- Turns the gripper spindle at the tip of a thin handling arm.
- Belt: HTD 5M, 12 mm wide, from a 20-tooth pulley; the spindle must turn 1.8 times slower. Peak 12 N m.
- Heights from the arm's underside: belt 16.2 to 28.2 mm.
- Fixed bearing housing: 62 mm across up to 14.5, then a 39 mm neck up to 27.5. The upper bearing's outer ring, 32 mm, ends level with the neck. So does its inner ring, 23.8 mm across, on which the spindle and its load hang through the pulley.
- Spindle: 20 mm shoulder at 27.5, then a hexagon 13.9 mm across flats up to 34.5.
- An M6 screw and a steel cap clamp the pulley on that shoulder with 10 kN. The cap, fitted after the belt, also guides the belt's upper edge.
- The arm's channel is 64 mm wide.
- 300 a year.

A 1.8:1 ratio from 20 teeth gives 36 teeth, 56.2 mm over the tips. No stock pulley fits over the housing, so this one is turned from 6061-T6. The teeth are milled, and tumbling takes off any edge that could cut the belt.

It is a cup, bored 40 mm over the 39 mm neck. The belt so pulls within 2 mm of the upper bearing's middle and hardly tilts the spindle. Under the tooth grooves 5.9 mm of wall remain. A 61 mm rim below carries the belt's edge; the top is left open, so the belt can drop on.

The clamped hub drives by friction, at about 80 MPa on the shoulder. A broached 14 mm hexagon is the reserve if it slips. Round a 23 mm boss the cup's floor is relieved by 1 mm, which keeps it off the fixed outer ring.

The part in FreeCAD (millimetres):

```python
"""Tool pulley."""

from math import cos, pi, radians, sin, sqrt, tau

import FreeCAD as App
import Part
from FreeCAD import Vector

TIP_NECK = 39
TIP_TOP = 27.5
STUB_FLATS = 14
PULLEY_Z = 15
RIM_D = 61
RIM_T = 1
TOOTH_TOP = 28.5
WEB_D = 46
WEB_TOP = 32.5
HUB_D = 24
HUB_TOP = 35
BELT_PITCH = 5
GROOVE_W = 3.1
GROOVE_DEPTH = 2.2
GROOVE_FLANK = 5
TOOTH_TIP_R = 0.45
TOOL_TEETH = 36


def hexagon(across, zs):
    r = across / 2 / cos(pi / 6)
    corners = [Vector(r * cos(k * pi / 3), r * sin(k * pi / 3), zs[0]) for k in range(6)]
    plan = Part.Face(Part.makePolygon([*corners, corners[0]]))
    return plan.extrude(Vector(0, 0, zs[1] - zs[0]))


def spun(corners):
    points = [Vector(r, 0, z) for r, z in corners]
    face = Part.Face(Part.makePolygon([*points, points[0]]))
    return face.revolve(Vector(0, 0, 0), Vector(0, 0, 1), 360)


def tip_d(teeth):
    return round(teeth * BELT_PITCH / pi - 1.14, 1)


def toothed_plan(teeth):
    """An HTD 5M pulley's section: round-bottomed grooves whose flanks open out and run into the tip circle through radii."""
    tip, r, flank = tip_d(teeth) / 2, GROOVE_W / 2, radians(GROOVE_FLANK)
    centre = tip - GROOVE_DEPTH + r
    along = Vector(cos(flank), sin(flank), 0)
    normal = Vector(-sin(flank), cos(flank), 0)

    # centre of the tip radius, tangent to the flank and to the tip circle
    across = r + TOOTH_TIP_R - centre * sin(flank)
    c = normal * across + along * sqrt((tip - TOOTH_TIP_R) ** 2 - across**2)
    outward = c * (1 / c.Length)
    between = outward - normal
    between = between * (1 / between.Length)

    root = Vector(centre, 0, 0) + normal * r
    flank_end = c - normal * TOOTH_TIP_R
    bend = c + between * TOOTH_TIP_R
    tip_start = outward * tip

    def opposite(p):
        return Vector(p.x, -p.y, 0)

    step = tau / teeth
    a = step - c.y / c.x
    next_tip = App.Rotation(Vector(0, 0, 1), 360 / teeth).multVec(opposite(tip_start))
    pitch = [
        Part.Arc(opposite(tip_start), opposite(bend), opposite(flank_end)).toShape(),
        Part.LineSegment(opposite(flank_end), opposite(root)).toShape(),
        Part.Arc(opposite(root), Vector(centre - r, 0, 0), root).toShape(),
        Part.LineSegment(root, flank_end).toShape(),
        Part.Arc(flank_end, bend, tip_start).toShape(),
        Part.Arc(tip_start, Vector(tip * cos(step / 2), tip * sin(step / 2), 0), next_tip).toShape(),
    ]
    edges = [
        e.rotated(Vector(0, 0, 0), Vector(0, 0, 1), k * 360 / teeth)
        for k in range(teeth)
        for e in pitch
    ]
    return Part.Face(Part.Wire(edges))


TOOTH_Z, CUP_D, CUP_BOSS, CUP_RELIEF = PULLEY_Z + RIM_T, TIP_NECK + 1, 23, 1

edge = 0.3
rim_r, web_r, hub_r = RIM_D / 2, WEB_D / 2, HUB_D / 2
cup_r, bore_r = CUP_D / 2, (STUB_FLATS - 0.2) / 2
tooth_edge_r = tip_d(TOOL_TEETH) / 2 - edge
blank_r = rim_r - edge  # stock left around the teeth

pulley = spun([
    (rim_r - edge, PULLEY_Z),
    (rim_r, PULLEY_Z + edge),
    (rim_r, TOOTH_Z - edge),
    (blank_r, TOOTH_Z),
    (blank_r, TOOTH_TOP - (blank_r - tooth_edge_r)),
    (tooth_edge_r, TOOTH_TOP),
    (web_r, TOOTH_TOP),
    (web_r, WEB_TOP - edge),
    (web_r - edge, WEB_TOP),
    (hub_r, WEB_TOP),
    (hub_r, HUB_TOP - edge),
    (hub_r - edge, HUB_TOP),
    (bore_r + edge, HUB_TOP),
    (bore_r, HUB_TOP - edge),
    (bore_r, TIP_TOP + edge),
    (bore_r + edge, TIP_TOP),
    # clears the housing and the outer ring
    (CUP_BOSS / 2, TIP_TOP),
    (CUP_BOSS / 2, TIP_TOP + CUP_RELIEF),
    (cup_r, TIP_TOP + CUP_RELIEF),
    (cup_r, PULLEY_Z + edge),
    (cup_r + edge, PULLEY_Z),
])

height = TOOTH_TOP - TOOTH_Z + 1
teeth = toothed_plan(TOOL_TEETH).extrude(Vector(0, 0, height))
teeth.translate(Vector(0, 0, TOOTH_Z))
ring = Part.makeCylinder(rim_r + 1, height, Vector(0, 0, TOOTH_Z)).cut(teeth)
pulley = pulley.cut(ring)
pulley = pulley.cut(hexagon(STUB_FLATS, (TIP_TOP - 1, HUB_TOP + 1)))

result = pulley.removeSplitter()
Part.show(result)
```
